Two vacuum cups steady the window glass on a door gripper, and this piece carries both. Seen from behind, and measured in its own plane, parallel to the glass, from a point midway between the plates of its neck and 6 mm below the middle of their joint, one cup's axis is 174 mm to the left and 5 mm up, the other 171 mm to the right and 145 mm down. Each cup is mounted on an M16 × 1 threaded guide, held by nuts 24 mm across flats. The neck is two 5 mm plates, 24 mm apart, which meet the back from 28 mm up to 16 mm down. Two 6 mm ribs, 36 mm deep and centred 4 mm up, brace the back and reach 114 mm to each side; each has two tabs 28 mm wide, centred 42 and 93 mm out. Should the hem slip, each cup takes 175 N downward, 92 mm in front; the glass leans 15 degrees. An operator may push 300 N along a cup's axis. Twelve a year, in humid air.

Both axes are square to one plane, so a flat plate holds them without any bending or machining. I laser-cut it from 8 mm 304: a strip 54 mm high with a leg of the same width dropping to the lower cup. Each end leaves 27 mm around the guide's centre, enough for the nut.

An L-shaped window in the corner and leg takes off about 0.2 kg and leaves two bars, 14 and 18 mm wide. With the door on the cups, the leg carries about 22 N m on 341 mm³, or 64 MPa. A 300 N push along the lower cup's axis makes 42 N m and 122 MPa, before the twist in the strip and the peaks at the corners. So these get radii of 9 to 32 mm, and this case is to be tested.

Four slots take tabs on the ribs, which places them for welding without a jig. The ribs end before the window begins.

The part in CadQuery (millimetres):

```python
"""Cup bar."""

import cadquery as cq

pad_t = 6
thick_t = 8
weld_gap = 0.2
bar_t, bar_top, bar_end_r = thick_t, 32, 27
stem_spots = [(-174, 5), (171, -145)]
rib_t = pad_t
rib_v = 4
rib_tabs = (42, 93)
rib_tab_w = 28
guide_d = 16


def outline(*corners):
    """A flat shape through corners (x, y), or (x, y, radius) where one is rounded."""
    points = [c[:2] for c in corners]
    shape = cq.Sketch().polygon(points + points[:1])
    for x, y, *radius in corners:
        if radius:
            shape = shape.vertices(cq.selectors.NearestToPointSelector((x, y, 0))).fillet(radius[0]).reset()
    return shape


(x0, v0), (x1, v1), r = *stem_spots, bar_end_r
window = cq.Workplane("XY").placeSketch(
    outline((128, 17, 9), (128, -6, 9), (x1 - 9, -6, 20), (x1 - 9, v1 + 28, 9), (x1 + 13, v1 + 28, 9),
            (x1 + 13, 17, 32))
).extrude(bar_t)
bar = (
    cq.Workplane("XY")
    .placeSketch(
        outline((x0 - r, bar_top, r - 1), (x0 - r, v0 - r, r - 1), (x1 - r, v0 - r, 18), (x1 - r, v1 - r, r - 1),
                (x1 + r, v1 - r, r - 1), (x1 + r, bar_top, 45))
    )
    .extrude(bar_t)
    .cut(window)
    .pushPoints([(s * x, rib_v) for s in (-1, 1) for x in rib_tabs])
    .rect(rib_tab_w + 2 * weld_gap, rib_t + weld_gap)
    .cutThruAll()
    .pushPoints(stem_spots)
    .circle(guide_d / 2 + 0.15)
    .cutThruAll()
)

result = bar
```
